This piece carries gas from the lower port of a vacuum valve up to its seat. It stands between two 304 rings, each with a socket 38.35 mm across. Measured from the floor of the lower socket, the floor of the upper one is at 29.4 mm. The lower socket is 3 mm deep, the upper 2.5 mm.

Keep at least 34 mm of clear bore. A loose ring with a 41.2 mm bore must slide along the outside. Pressure inside falls to 1e-10 mbar with air outside, and the valve is baked at 150 °C. The joints must be gas-tight, with no crevice open to the vacuum. Yearly need: 1,500.

A plain length of 38.1 mm (1.5 in) 304 tube does this job. It enters both sockets with 0.25 mm of play and leaves the sliding ring about 1.5 mm all round.

The wall is 1.6 mm, so the bore is 34.9 mm. Outside air stresses it by only 0.1 × 19.05 / 1.6 = 1.2 MPa. The thickness is there for welding.

Both ends are faced square on the lathe to a length of 29.4 mm, so that they bear on the socket floors and set the distance between the rings. The welds run inside the bore, at the tube's ends, which closes the socket gaps to the vacuum. No collar or step is needed, because the sockets already locate the tube.

CAD program (OpenSCAD, mm):

```openscad
// Bottom tube.

$fn = 192;

TUBE_D = 38.1;
WALL = 1.6;
BORE = TUBE_D - 2 * WALL;
TUBE_STOP = 4.6;
CONE_Z = 31.5;
SEAT_SOCKET = 2.5;
BOTTOM_TUBE_L = CONE_Z + SEAT_SOCKET - TUBE_STOP;

eps = 0.01;

module sleeve(bore, d, z0, z1) {
    translate([0, 0, z0])
        difference() {
            cylinder(d = d, h = z1 - z0);
            translate([0, 0, -eps])
                cylinder(d = bore, h = z1 - z0 + 2 * eps);
        }
}

sleeve(BORE, TUBE_D, 0, BOTTOM_TUBE_L);
```
